The tail cover of a stepper motor holds its rear bearing and takes the screw drive's push. Datum: the stator's rear face on the shaft's axis; depths run toward the tail.

- Stator: 28 mm square, bore 16 mm H6; 0.1 mm air gap to the rotor, which ends 1.5 mm inside the stator
- Bearing: 5 x 13 x 4 mm, from 0.5 mm inside the stator to depth 3.5; fitted from the tail, sliding
- Behind it, an M14 x 0.5 ring sets the end play and passes on 175 N
- Four M2.5 tie screws on 23 square; heads 4.1 mm across, 1.5 high, seated at depth 4.6
- Coil ends and a ring-shaped board: 16.8 to 24.6 mm across, to depth 5.2
- Lead grommet, left side: neck 13.4 mm high, to depth 5.85, lip 14.8 mm high; the cover slides over it
- Room: 8.5 mm deep
- 1,000 a year

Bearing and stator must share one axis, so the 15.994 mm spigot, the stator face and the 13 mm H7 bearing bore are cut in one set-up. The material is 6061-T6, milled and anodised black.

The bell is 7 mm deep. A 25.5 mm room, 6 mm deep, clears coils and board, and it is squared off on the left for the grommet's lip. A 13.7 mm notch, open toward the stator, lets the cover slide over the neck.

The bearing enters through the M14 x 0.5 thread, which is 3.4 mm deep. A 30° cone then leads it into its bore. About 1 mm of hub wall remains round the thread.

The push leaves the hub through a tail wall 1 mm thick, the weakest section. Taken as a strip it sees 175 / (2π x 8) x 4.75 / 2 x 6 = 50 MPa, which 6061-T6 bears easily. Corner scallops 2.4 mm deep sink the tie screws' heads.

CAD program (CadQuery, mm):

```python
"""Rear bell. Origin in the face that lies on the stator, z toward the tail."""

import math
import cadquery as cq

M2, M2_5, M3 = 2, 2.5, 3
CLEARANCE = {M2: 2.2, M2_5: 2.7, M3: 3.2}  # ISO 273, fine series
TAP_RUNOUT = 1.6  # pitches of drilled hole under a blind thread
EDGE = 0.2
MOUTH = 0.15
LEAD_IN = 0.3
WIDTH = 28
MOTOR_HOLE_GAP = 23
CORNER_R = 2
REAR_BELL_L = 7
BELL_ROOM_D = 25.5
REAR_ROOM_DEPTH = 6
STATOR_BORE, SPIGOT_H = 16, 1.1  # each bell's hub centres on the teeth of the stator's honed H6 bore
SPIGOT_PLAY = 0.006  # g7: keeps the motor's two bearings in line
HUB_D = STATOR_BORE - SPIGOT_PLAY
MOTOR_BEARING = (5, 13, 4)  # 695: bore, outside, width
TIE_ROOM_R, TIE_ROOM_DEPTH, TIE_ROOM_BEVEL, TIE_ROOM_SIDE = 2.5, 2.4, 0.9, 7.5
RING_D = 14
RING_PITCH = 0.5
RING_THREAD = 3.4  # in the rear bell: the ring's place, its adjustment and the tap's lead
RING_CORE_D, RING_CORE_DEPTH = RING_D - RING_PITCH, RING_THREAD + TAP_RUNOUT * RING_PITCH
SEAT_CONE = 30  # degrees a side: leads the rear bearing from the thread's core into its seat
SEAT_CONE_L = (RING_CORE_D - MOTOR_BEARING[1]) / 2 / math.tan(math.radians(SEAT_CONE))
GROMMET_NOTCH = 13.7
GROMMET_ROOM, GROMMET_ROOM_R = 16.4, 1.1
MOTOR_HOLES = [(sx * MOTOR_HOLE_GAP / 2, sy * MOTOR_HOLE_GAP / 2) for sx, sy in ((1, 1), (-1, 1), (-1, -1), (1, -1))]


def rear_bell_room():
    """The room for coil ends and board, squared off behind the grommet."""
    squared = (
        cq.Workplane("XY")
        .box(BELL_ROOM_D / 2, GROMMET_ROOM, REAR_ROOM_DEPTH, centered=(True, True, False))
        .edges("|Z")
        .fillet(GROMMET_ROOM_R)
        .translate((-BELL_ROOM_D / 4, 0, 0))
    )
    return cq.Workplane("XY").circle(BELL_ROOM_D / 2).extrude(REAR_ROOM_DEPTH).union(squared)


def tie_head_room(z):
    """The scallop round one tie screw's head, open toward the corner."""
    x, y = MOTOR_HOLES[0]
    near_x, near_y = x - TIE_ROOM_R, y - TIE_ROOM_R
    far_x, far_y = near_x + TIE_ROOM_SIDE, near_y + TIE_ROOM_SIDE
    return (
        cq.Workplane("XY", origin=(0, 0, z))
        .moveTo(x, near_y)
        .lineTo(far_x, near_y)
        .lineTo(far_x, far_y)
        .lineTo(near_x, far_y)
        .lineTo(near_x, y)
        .tangentArcPoint((x, near_y), relative=False)
        .close()
    )


scallop = (
    tie_head_room(REAR_BELL_L)
    .extrude(-TIE_ROOM_DEPTH)
    .union(tie_head_room(REAR_BELL_L - TIE_ROOM_BEVEL).extrude(TIE_ROOM_BEVEL, taper=-45))
)

hub = (
    cq.Workplane("XY", origin=(0, 0, -SPIGOT_H))
    .circle(HUB_D / 2)
    .extrude(REAR_BELL_L + SPIGOT_H)
    .faces("<Z")
    .edges()
    .chamfer(LEAD_IN)
)

# The bearing enters from the tail: through the ring's thread and a cone into its H7 seat
bore = (
    cq.Workplane("XZ")
    .polyline(
        [
            (0, REAR_BELL_L),
            (RING_D / 2 + MOUTH, REAR_BELL_L),
            (RING_D / 2, REAR_BELL_L - MOUTH),
            (RING_D / 2, REAR_BELL_L - RING_THREAD),
            (RING_CORE_D / 2, REAR_BELL_L - RING_THREAD),
            (RING_CORE_D / 2, REAR_BELL_L - RING_CORE_DEPTH),
            (MOTOR_BEARING[1] / 2, REAR_BELL_L - RING_CORE_DEPTH - SEAT_CONE_L),
            (MOTOR_BEARING[1] / 2, -SPIGOT_H),
            (0, -SPIGOT_H),
        ]
    )
    .close()
    .revolve(360, (0, 0), (0, 1))
)

bell = (
    cq.Workplane("XY")
    .box(WIDTH, WIDTH, REAR_BELL_L, centered=(True, True, False))
    .edges("|Z")
    .fillet(CORNER_R)
    .faces("<Z or >Z")
    .edges()
    .chamfer(EDGE)
    .cut(rear_bell_room())
    .cut(
        cq.Workplane("XY")
        .box(WIDTH, GROMMET_NOTCH, REAR_ROOM_DEPTH, centered=(True, True, False))
        .translate((-WIDTH / 2, 0, 0))
    )
    .union(hub)
    .cut(bore)
    .copyWorkplane(cq.Workplane("XY", origin=(0, 0, REAR_BELL_L)))
    .pushPoints(MOTOR_HOLES)
    .hole(CLEARANCE[M2_5])
)
for i in range(len(MOTOR_HOLES)):
    bell = bell.cut(scallop.rotate((0, 0, 0), (0, 0, 1), i * 360 / len(MOTOR_HOLES)))

result = bell
```
